When the wearer of a bone-anchored leg falls, a safety joint above the knee swings open by up to 60 degrees, and this is its axis. From the joint's middle plane, the moving body reaches 25.3 mm to each side and is reamed to 7.97 mm right through; an 11 mm hole crosses this bore in the middle. Two fixed aluminium side plates reach from 25.5 to 28.5 mm and are reamed to 8.00 mm. Nothing may stand out past the plates, where cloth would catch. The worst load is about 2.1 kN, in a fall on the knee with 1 kN of weight along the leg. It must not creep sideways, and it sees rain and sweat. 300 are needed yearly.

The shaft must sit fast in the moving body yet turn in the plates, although the bores differ by only 0.03 mm. So it has two sizes. The middle 28 mm is 8.00 mm and presses into the 7.97 mm bore, over 8.5 mm on each side of the cross hole, which keeps it from creeping without a clip or screw. The ends are 7.95 mm: they enter the body freely and turn in the plates with 0.05 mm of play. A 1 mm taper leads from one size to the other.

Stainless 420 suits the sweat. The shaft is turned, then ground between centres, since the fits lie within hundredths; the small centre holes stay in its ends. They are 2 mm wide, and their 4.25 mm mouths open at 60 degrees to fit a grinder's centres, which would touch only an edge of a plain 90 degree countersink. A sharp centre reaches 3.7 mm in, so the holes are 4 mm deep. At 57 mm it ends flush with the plates. The chamfer at each end takes 0.5 mm of the plate's 3 mm, so each plate carries 1.05 kN over 2.5 x 8 mm, or 53 MPa.

The part in CadQuery (millimetres):

```python
"""Hinge shaft."""

import cadquery as cq

POINT = 0.3  # height of a drill's point, in diameters

CASE_HALF = 28.5
HINGE_D = 8
HINGE_END = [(0, -CASE_HALF), (HINGE_D / 2 - 0.5, -CASE_HALF), (HINGE_D / 2 - 0.025, 0.5 - CASE_HALF), (HINGE_D / 2 - 0.025, -15), (HINGE_D / 2, -14)]
HINGE_SHAFT = [*HINGE_END, *[(r, -z) for r, z in HINGE_END[::-1]]]

# centre holes in both ends
d = 2
depth = 4
sink = 4.25  # diameter of the countersink
steep = 3 ** 0.5  # the countersink has 60 degrees, to run on a grinder's centre

shaft = cq.Workplane("XZ").polyline(HINGE_SHAFT).close().revolve(360, (0, 0, 0), (0, 1, 0))

centre_hole = (
    cq.Workplane("XZ", origin=(0, 0, CASE_HALF))
    .polyline([
        (0, 0),
        (sink / 2, 0),
        (d / 2, -(sink - d) / 2 * steep),
        (d / 2, -depth),
        (0, -depth - POINT * d),
    ])
    .close()
    .revolve(360, (0, 0, 0), (0, 1, 0))
)

result = shaft.cut(centre_hole).cut(centre_hole.mirror("XY"))
```
